- Mounts a ducted fan between the two side frames of a mist cannon and ties the frames together.
- Datum: the fan's axis and the face of its outlet flange.
- Fan: 71 mm bore, flanges 88 mm square, M4 through-screws on a 76 mm square. Its case lies behind the datum face, 55 mm long; its motor and tail cone, 30 mm across, stand 30 mm ahead of that face, in the air stream.
- A duct's flange, 110 × 90 mm with a 70 mm bore, is clamped by the same screws ahead of the plate.
- Side frames: inner faces 126 mm apart, with holes for M4 screws from outside, 13 mm behind the datum face, 27 mm above and below the axis.
- Load: about 9 N of thrust, and 25 N from bumps.
- Damp air with traces of disinfectant.
- 150 a year.

Fan and duct are clamped face to face, so whatever stands between them should be thin and flat. A 2 mm sheet of 5052 does it, with a tab folded back at each end to reach the side frames; the result is a shallow U, cut by laser, folded twice and anodised.

The tabs run back beside the fan, leave it 17 mm on each side, and carry M4 clinch nuts. The cannon's side screws can then be driven from outside with no hand inside.

The air hole is 71 mm, the same as the fan's bore, so that the stream meets no step at the plate, and the tail cone passes with 20.5 mm all round. The duct flange's 70 mm bore leaves a ledge of 0.5 mm just ahead of the plate, facing the stream; that flange should be bored to 71 mm too. The height of 92 mm covers the fan's 88 mm flange with 2 mm to spare above and below. Thrust and bumps together are under 40 N, which hardly stresses a plate held at both ends.

The part in FreeCAD (millimetres):

```python
"""Fan plate. The air runs toward +x, and z is up. The fan's axis lies at y = 0, z = 192, and the face of its outlet flange at x = 68."""

import FreeCAD as App
import Part
from FreeCAD import Vector

CLEAR = {3: 3.4, 4: 4.5, 5: 5.5, 6: 6.6, 8: 9}  # ISO 273 medium
CLINCH = {3: (4.2, 6.3, 1.5), 4: (5.4, 7.9, 2), 5: (6.4, 8.7, 2), 6: (8.7, 11, 4)}  # self-clinching nuts: hole, body and height
CHEEK_Y = 63
FAN_Z = 192
FAN_X = (13, 68)
FAN_D = 70
FAN_HOLES = 76
FAN_PLATE_T = 2
FAN_PLATE_H = 92
FAN_PLATE_SCREWS = [(55, 165), (55, 219)]
X = Vector(1, 0, 0)
Y = Vector(0, 1, 0)


def corners(length, width, x=0, y=0):
    return [(x + a * length / 2, y + b * width / 2) for a, b in ((-1, -1), (1, -1), (1, 1), (-1, 1))]


def holes(shape, spots, d, depth, way):
    """Cuts round holes from the spots, along way."""
    return shape.cut([Part.makeCylinder(d / 2, depth, Vector(*spot), way) for spot in spots])


def block(back, x, y, low, high, r):
    """A box from back to x and from -y to y, whose upright edges at x are rounded."""
    box = Part.makeBox(x - back, 2 * y, high - low, Vector(back, -y, low))
    edges = [e for e in box.Edges if e.CenterOfMass.x > x - 0.01 and abs(e.CenterOfMass.y) > y - 0.01]
    return box.makeFillet(r, edges)


FAN_SCREWS = corners(FAN_HOLES, FAN_HOLES)
FAN_HOLES_AT = [(y, FAN_Z + z) for y, z in FAN_SCREWS]

x, back, low, high = FAN_X[1] + FAN_PLATE_T, FAN_PLATE_SCREWS[0][0] - 9, FAN_Z - FAN_PLATE_H / 2, FAN_Z + FAN_PLATE_H / 2

# Sheet metal, bent with an inner radius of its thickness
plate = block(back, x, CHEEK_Y, low, high, 2 * FAN_PLATE_T)
plate = plate.cut(block(back, x - FAN_PLATE_T, CHEEK_Y - FAN_PLATE_T, low, high, FAN_PLATE_T))

plate = holes(plate, [(x, 0, FAN_Z)], FAN_D + 1, FAN_PLATE_T, -X)
plate = holes(plate, [(x, y, z) for y, z in FAN_HOLES_AT], CLEAR[4], FAN_PLATE_T, -X)
plate = holes(plate, [(a, -CHEEK_Y, z) for a, z in FAN_PLATE_SCREWS], CLINCH[4][0], 2 * CHEEK_Y, Y)

result = plate.removeSplitter()
Part.show(result)
```
